- Guard along a robot's flank, above three wheels. It takes knocks, covers the gap to the body from above, and shields two distance sensors that look out sideways.
- Datum: x from the middle axle, heights from the floor, "out" from the robot's centre plane.
- Body wall at 143 mm out. Three posts on it end at 180 mm out, with M5 threads at x = 0 and ±204, height 117.5.
- Wheel tops at height 100, tyres from 149 to 187 mm out; body trim starts at 130.3.
- Bumpers begin at x = ±216.
- Sensors at x = ±149, height 112.5: their lenses end 176.5 mm out, and need a clear view 27 mm long and 8.4 mm high.
- Load: a person's push of 100 N anywhere between posts.
- 8 a year, for indoor use.

A single angle of 2 mm sheet guards and covers. The upright face is 27 mm high, from 103 to 130, so it clears the wheels by 3 mm. The top flange runs in to 0.3 mm from the body wall, and keeps dropped screws and cables out of the gap between wheels and body. The tyres stand out 5 mm past the rail, and that strip stays uncovered.

The flange also gives the rail its stiffness. A push of 100 N midway between posts, 204 mm apart, makes 100 × 204 / 4 = 5,100 N mm. The flange is 38.7 mm deep in the direction of the push, which gives about 500 mm³ and a stress of 10 N/mm². The weakest place is the strip under a sensor's slot, 4.25 mm high and 30 mm long. If the whole push lands there, the strip, held at both ends, takes 100 × 30 / 8 = 375 N mm on 2.8 mm³: about 130 N/mm². 5052-H32 yields at 160 or more, so it holds.

Each sensor looks through a slot 30 mm long and 10.5 mm high. The lenses stay 3.5 mm behind the sheet, where a table leg can't touch them.

The rail is 430 mm long and stops 1 mm short of each bumper. Sheet of 5052 is laser cut and folded once. It is symmetrical about its middle, so one part serves both flanks.

The part in build123d (millimetres):

```python
"""Side rail. x runs from the middle axle and y up from the floor; z points outward from the posts' ends, 180 mm from the centre plane."""

import math
from collections import namedtuple
from build123d import *

OUTER_OUT = 143
SHEET = 2
BEND = 2 * SHEET  # outside radius of the bends
RAIL_TOP, RAIL_BOTTOM, RAIL_OUT, RAIL_X = 130, 103, 182, 215
RAIL_SCREWS = [(x, 117.5) for x in (-204, 0, 204)]
SIDE_EYES = [(-149, 112.5), (149, 112.5)]
EYE_SLOT = (30, 10.5)
DOWN = (0, 0, -1)
RISE = (Align.CENTER, Align.CENTER, Align.MIN)
THREAD_PITCH = {2.5: 0.45, 3: 0.5, 4: 0.7, 5: 0.8, 6: 1}
CLEARANCE = {2.5: 2.9, 3: 3.4, 4: 4.5, 5: 5.5, 6: 6.6}
SUNK_HEAD = 2.24  # ISO 10642
Bore = namedtuple("Bore", "kind size at way depth")  # kind: plain or reamed (size is the diameter), clear, sunk, tap (through) or blind (tapped)


def bores(kind, size, points, z, depth=None, way=DOWN):
    """Holes that start at height z of a plate; without a depth they run down to its underside."""
    return [Bore(kind, size, Vector(x, y, z), Vector(way), depth or z) for x, y in points]


def bore_diameter(hole):
    return CLEARANCE[hole.size] if hole.kind in ("clear", "sunk") else hole.size


def tap_drill_depth(hole):
    return hole.depth + 3 * THREAD_PITCH[hole.size]


def drill(holes):
    """Cuts the holes into the part that is being built."""
    for shape in dict.fromkeys((h.kind, h.size, h.depth) for h in holes):
        alike = [h for h in holes if (h.kind, h.size, h.depth) == shape]
        hole = alike[0]
        with Locations(*[Plane(h.at, z_dir=h.way) for h in alike]):
            Cylinder(bore_diameter(hole) / 2, hole.depth, align=RISE, mode=Mode.SUBTRACT)
            if hole.kind == "sunk":
                head = SUNK_HEAD * hole.size / 2
                Cone(head, 1, head - 1, align=RISE, mode=Mode.SUBTRACT)
            if hole.kind == "blind":
                Cylinder((hole.size - THREAD_PITCH[hole.size]) / 2, tap_drill_depth(hole), align=RISE, mode=Mode.SUBTRACT)


def flange(a, b, leg, angle=90, t=SHEET, radius=None, wings=0):
    """Folds a flange along the edge from a to b of a sheet that lies on z = 0, left of that edge. A positive angle folds up."""
    radius, turn, sign = radius or t, math.radians(abs(angle)), math.copysign(1, angle)
    along = (Vector(b) - Vector(a)).normalized()
    plane = Plane(Vector(*b, t / 2), x_dir=(along.Y, -along.X, 0), z_dir=-along)
    length = (Vector(b) - Vector(a)).length

    def point(r, swept, run=0):
        return r * math.sin(swept) + run * math.cos(swept), sign * (radius + t / 2 - r * math.cos(swept) + run * math.sin(swept))

    with BuildSketch(plane) as knee:
        with BuildLine():
            for r in (radius, radius + t):
                ThreePointArc(point(r, 0), point(r, turn / 2), point(r, turn))
            for swept in (0, turn):
                Line(point(radius, swept), point(radius + t, swept))
        make_face()
    extrude(knee.sketch, amount=length, dir=-along)
    with BuildSketch(plane.offset(-wings)) as straight:
        Polygon(point(radius, turn), point(radius + t, turn), point(radius + t, turn, leg), point(radius, turn, leg), align=None)
    extrude(straight.sketch, amount=length + 2 * wings, dir=-along)


def span(x0, x1, y0, y1, radius=0, mode=Mode.ADD):
    """A rectangle between limits, in the sketch that is being built."""
    with Locations(((x0 + x1) / 2, (y0 + y1) / 2)):
        RectangleRounded(x1 - x0, y1 - y0, radius, mode=mode) if radius else Rectangle(x1 - x0, y1 - y0, mode=mode)


SIDE_RAIL_HOLES = bores("clear", 5, RAIL_SCREWS, SHEET)

top = RAIL_TOP - BEND
with BuildPart() as rail:
    with BuildSketch():
        span(-RAIL_X, RAIL_X, RAIL_BOTTOM, top)
        with Locations(*SIDE_EYES):
            SlotOverall(*EYE_SLOT, mode=Mode.SUBTRACT)
    extrude(amount=SHEET)
    flange((RAIL_X, top), (-RAIL_X, top), RAIL_OUT - BEND - OUTER_OUT - 0.3, -90)
    drill(SIDE_RAIL_HOLES)

result = rail.part
```
